- Joins one end of a cart's push bar to its post.
- Datum: middle of the post, on top of its cap; x runs back, y up.
- Post: steel tube 45 square, its upright corners rounded by 6; its cap is steel, 5 thick and flush with the tube.
- Bar: Ø28, axis at x 73, y 41, with an M8 thread in its end. A Ø33 collar ends flush with the bar. Both meet the cheek's inner face, which is in line with the post's inner side.
- Load: one person pushes with 300 N toward the post; take it all on this end.
- Hands pass the outer face, so nothing may stand out there.
- Indoors, knocked about; painted with the cart.
- 150 a year for this side.

The bar sits behind and above the post, so the push tries to fold the joint over the post's rear edge. A flat plate that grips two faces resists that: it lies on the cap and runs 54 mm down the post's back, and is welded to both. A 1.5 mm radius notch in the inner corner clears the cap's edge. The post's corner is rounded by 6 mm, so down the back only the outer 4 mm of the plate's thickness touch the flat; on the inner side the weld fills the groove that the corner leaves.

It is laser-cut from 10 mm S235, which welds to the post without trouble. Round the bar the plate ends in a 36 mm eye, which covers the 33 mm collar with 1.5 mm to spare all round. Straight edges run from there, tangent to the eye, to the two ends of the seat.

The M8 screw is countersunk 18 mm wide and 4.5 mm deep, so it lies flush and still has 5.5 mm of plate under its cone. Where the plate leaves the post it is about 50 mm deep, so 300 N on a lever of 47 mm give less than 5 MPa; the thickness serves the screw and the weld.

The part in build123d (millimetres):

```python
"""Handle cheek. It lies on the post's cap and runs down its back; x runs back from the post's middle and y up from the cap. The bar's screw lies flush in its outer face."""

import math
from build123d import *

class Sizes:
    """The named sizes of one part of the product."""

    def __init__(self, **sizes):
        vars(self).update(sizes)


CLEAR = {3: 3.4, 4: 4.5, 5: 5.5, 6: 6.6, 8: 9, 10: 11}  # clearance holes
POST = Sizes(width=45, wall=4, corner=6, x=221, y=620, top=633, cap_t=5, cheek_t=10, cheek_drop=54, cheek_front=-2, cheek_r=18, bar_d=28, bar_y=693, bar_z=679, stop_z=530, lead_d=9, vent=(8, 620), collar=8, side_hole=(12, 465), drain_z=208)
UP = (Align.CENTER, Align.CENTER, Align.MIN)
DOWN = (Align.CENTER, Align.CENTER, Align.MAX)
FLIP = Rot(180, 0, 0)


def sink(places, d, depth, above=0, head=0, cone=0):
    """Holes down the z of each place, cleared above it to the head's diameter, or countersunk to the cone's."""
    with Locations(*places):
        Cylinder(d / 2, depth, align=DOWN, mode=Mode.SUBTRACT)
        if above:
            Cylinder((head or d) / 2, above, align=UP, mode=Mode.SUBTRACT)
        if cone:
            with Locations((0, 0, 1.5)):
                Cone(d / 2, cone / 2 + 1.5, (cone - d) / 2 + 1.5, align=DOWN, mode=Mode.SUBTRACT)


CHEEK_CONE = 18
left = False

p, back = POST, POST.width / 2
bar = Vector(p.bar_y - p.y, p.bar_z - p.top - p.cap_t)

def tangent(foot, side):
    way = foot - bar
    return bar + way.normalized().rotate(Axis.Z, side * math.degrees(math.acos(p.cheek_r / way.length))) * p.cheek_r

toe, heel = Vector(p.cheek_front, 3), Vector(back + 3, -p.cheek_drop)
with BuildPart() as cheek:
    with BuildSketch():
        with Locations(bar):
            Circle(p.cheek_r)
        Polygon(toe, (toe.X, 0), (back, 0), (back, heel.Y), heel, tangent(heel, 1), tangent(toe, -1), align=None)
        with Locations((back, 0)):  # clears the cap's edge
            Circle(1.5, mode=Mode.SUBTRACT)
    extrude(amount=p.cheek_t)
    sink([Pos(bar) * FLIP if left else Pos(bar.X, bar.Y, p.cheek_t)], CLEAR[8], p.cheek_t, cone=CHEEK_CONE)

result = cheek.part
```
